- Clamps the outer rings of two 30 mm angular contact bearings into an aluminium cap. Datum: the rear face of the outer ring, which stands 1 mm proud of its seat.
- The cap is tapped M33 x 1 from 1 to 10 mm behind the datum.
- The outer ring's face runs from 24 to 30 mm in diameter. The inner ring, up to 16.4 mm, turns and must not be touched.
- A turning locknut passes through: 15 mm round up to 9 mm behind the datum, then a hexagon 19.6 across its corners.
- Thrust toward this piece: 1,800 N rated, 2,800 N peak, reversing all day.
- It is fitted once, from behind: drawn up against the outer ring, its thread bonded with medium thread locker.
- 300 a year.

A threaded ring loads the bearing evenly all round and needs no screws in the little space round it. It is turned from C45 and blackened.

The 24 mm bore matches the inside of the outer ring, so the face bears on that ring alone and clears the turning inner ring and the locknut. A length of 8 mm keeps the ring 1 mm short of the locknut's hexagon and inside the cap.

Seven turns of M33 x 1 engage. Counting half of the thread's cylinder as metal, the peak shears it at 2,800 / (0.5 × π × 33 × 6.3) = 9 MPa. The ring has no other lock than the thread locker, which keeps the reversing thrust from working it loose, so it must not be fitted dry.

There is no room outside for a hexagon, so four holes of 2 mm, 3 deep on a 28 mm circle, take a pin spanner from behind. They lie near the middle of the 4.5 mm wall. Chamfers of 0.7 mm at both ends start the fine thread.

CAD program (OpenSCAD, mm):

```openscad
// Bearing retainer.

$fn = 96;
eps = 0.01;

EDGE = 0.3;
DRILL_POINT = 140;
RETAINER_D = 33;
RETAINER_L = 8;
RETAINER_PIN_D = 2;
RETAINER_PIN_CIRCLE = 28;
RETAINER_PIN_DEPTH = 3;
RETAINER_BORE = 24;  // a ring nut on the outer rings alone; its seven turns bear 45 kN
RETAINER_CHAMFER = 0.7;

// A ring along +X from the origin, its outer and bore edges chamfered.
module ring(d, bore, length, outer_chamfer, bore_chamfer) {
    r = d / 2;
    b = bore / 2;
    rotate([0, 90, 0])
        rotate_extrude()
            polygon([
                [b + bore_chamfer, 0],
                [r - outer_chamfer, 0],
                [r, outer_chamfer],
                [r, length - outer_chamfer],
                [r - outer_chamfer, length],
                [b + bore_chamfer, length],
                [b, length - bore_chamfer],
                [b, bore_chamfer]
            ]);
}

// The room of a hole from the origin along +Z, with a drill's point.
module drilling(d, depth) {
    point = d / 2 / tan(DRILL_POINT / 2);
    rotate_extrude()
        polygon([
            [0, -eps],
            [d / 2, -eps],
            [d / 2, depth],
            [0, depth + point]
        ]);
}

difference() {
    ring(RETAINER_D, RETAINER_BORE, RETAINER_L, RETAINER_CHAMFER, EDGE);

    for (a = [0 : 90 : 270])
        rotate([a, 0, 0])
            translate([RETAINER_L, RETAINER_PIN_CIRCLE / 2, 0])
                rotate([0, -90, 0])
                    drilling(RETAINER_PIN_D, RETAINER_PIN_DEPTH);
}
```
